A cabinet's side cover presses a sponge gasket onto a face of 2 mm sheet, which bows between the screws unless something behind it keeps it flat; that is this part's job. The gasket, 10 mm wide, pushes with 20 kPa and runs 6 to 16 mm inside a line with corners at (y, z) = (180, 180), (712, 180), (750, 267), (750, 785), (234, 785) and (180, 708). There are only four screws, at y = 180 and 750, z = 305 and 635, and their nuts stand out behind the sheet, 8.7 mm across. The sheet's opening starts 19 mm inside the line, has corners of 15 mm radius and must stay free. Condensation is possible. Twenty are needed each year.

The gasket pushes with 20 kPa x 10 mm = 0.2 N/mm, and the top run is some 570 mm between its sides. A flat strip of 31 x 2 mm has a second moment of only 21 mm⁴ and would bend by centimetres. With its outer edge folded 40 mm into the cabinet it has about 23,000 mm⁴, and the same span bends by some 0.06 mm.

So it is a ring of 2 mm sheet from 12 mm outside the line to the opening's edge, with a 40 mm flange on all six sides. The flanges stop short of the corners to leave room for the press tool. Four 10 mm holes clear the nuts.

It is bonded on, as screws would make more holes to seal. Galvanised sheet resists the damp without a coat. Laser and press brake make it without tooling.

The part in build123d (millimetres):

```python
"""Left tower land frame."""

import math
from build123d import *

X = Vector(1, 0, 0)
Z = Vector(0, 0, 1)
SHEET = 2
GASKET_W = 10
GASKET_OFF = 6
STIFFENER_H = 40
STIFFENER_W = 35
SHORTEST_FLANGE = 90
PUNCH_ROOM = 4
LAND_FRAME_OFF, LAND_FRAME_HOLE, OPENING_R = 12, 10, 15  # a folded frame backs each gasket's land, from outside the screws to the opening
SEAL_LAND = GASKET_OFF + GASKET_W + 3
TOWER_L = 930
TOWER_H = 965
TOWER_OUTLINE = [(60, 0), (830, 0), (TOWER_L, 230), (TOWER_L, TOWER_H), (140, TOWER_H), (0, 765), (0, 75)]
TOWER_SCREWS = 180
SIDE_SCREW_Z = (305, 635)


def aim(point, way=Z, x_dir=None):
    return Location(Plane(Vector(point), x_dir=x_dir, z_dir=way))


def handed(part, side):
    """The piece as drawn for the right side, or its mirror image for the left."""
    return part if side > 0 else part.mirror(Plane.YZ)


def outline(points, plane=Plane.XY):
    return Face(Wire.make_polygon([plane.from_local_coords(tuple(p)) for p in points]))


def sink(points, way, profile):
    """Cuts a round hole of (radius, depth) steps at each point."""
    cutter = Solid.revolve(outline([(0, 0), *profile, (0, profile[-1][1])] if profile[-1][0] else [(0, 0), *profile], Plane.XZ), 360, Axis.Z)
    with Locations(*[aim(p, way) for p in points]):
        add(cutter, mode=Mode.SUBTRACT)


def holes(points, way, d, depth):
    sink(points, way, [(d / 2, 0), (d / 2, depth)])


def inset(points, by):
    """A convex outline, counter-clockwise, moved inward."""
    moved = []
    for a, b, c in zip(points[-1:] + points[:-1], points, points[1:] + points[:1]):
        u, v = (Vector(b) - Vector(a)).normalized(), (Vector(c) - Vector(b)).normalized()
        moved.append(tuple(Vector(b) + Z.cross(u + v) * (by / (1 + u.dot(v))))[:2])
    return moved


def bend(edge, length, angle, radius, t):
    """A bend along the x axis of edge, whose y points outward and z to the inside. Gives the plane of the next leg."""
    end = [edge.from_local_coords(p) for p in ((0, 0, 0), (length, 0, 0), (length, 0, -t), (0, 0, -t))]
    revolve(Face(Wire.make_polygon(end)), Axis(edge.origin + edge.z_dir * radius, edge.x_dir), angle)
    sin, cos = math.sin(math.radians(angle)), math.cos(math.radians(angle))
    return Plane(edge.from_local_coords((0, radius * sin, radius * (1 - cos))), edge.x_dir, edge.z_dir * cos - edge.y_dir * sin)


def leg(plane, points, t):
    extrude(outline(points, plane), amount=t, dir=-plane.z_dir)


def fold_radius(t):
    return t + 1


def flange(start, end, inside, height, t):
    """A square flange on the edge from start to end; height is over the outside."""
    length, flat = (end - start).length - 2 * t, height - t - fold_radius(t)
    way = (end - start).normalized()
    leg(bend(Plane(start + way * t, way, inside), length, 90, fold_radius(t), t), [(0, 0), (length, 0), (length, flat), (0, flat)], t)


def folded_frame(base, window, radius, pierced, upright_y=None):
    """A flat ring that is bonded to a sheet's inner face on x = 0, with its outer edges folded inward; pierced: diameters and their places."""
    corners = [Vector(-SHEET, y, z) for y, z in base]
    with BuildPart() as frame:
        with BuildSketch(Plane.YZ):
            Polygon(*base, align=None)
            with BuildSketch(mode=Mode.SUBTRACT) as opening:
                Polygon(*window, align=None)
                if upright_y:
                    with Locations((upright_y, 0)):
                        Rectangle(STIFFENER_W, 2 * TOWER_H, mode=Mode.SUBTRACT)
                fillet(opening.vertices(), radius)
        extrude(amount=-SHEET)
        for d, points in pierced.items():
            holes([(0, y, z) for y, z in points], -X, d, SHEET)
        for a, b in zip(corners, corners[1:] + corners[:1]):
            if (b - a).length > SHORTEST_FLANGE:
                room = (b - a).normalized() * PUNCH_ROOM
                flange(a + room, b - room, -X, STIFFENER_H, SHEET)
    return frame.part


PANEL_OUTLINE = [(0, 0), *TOWER_OUTLINE[1:-1]]
TOWER_SCREW_LINE = inset(PANEL_OUTLINE, TOWER_SCREWS)
TOWER_PANEL_SCREWS = [(y, z) for y in (TOWER_SCREWS, TOWER_L - TOWER_SCREWS) for z in SIDE_SCREW_Z]
screw_line = TOWER_SCREW_LINE
side = -1
pierced = {LAND_FRAME_HOLE: TOWER_PANEL_SCREWS}

result = handed(folded_frame(inset(screw_line, -LAND_FRAME_OFF), inset(screw_line, SEAL_LAND), OPENING_R, pierced), side)
```
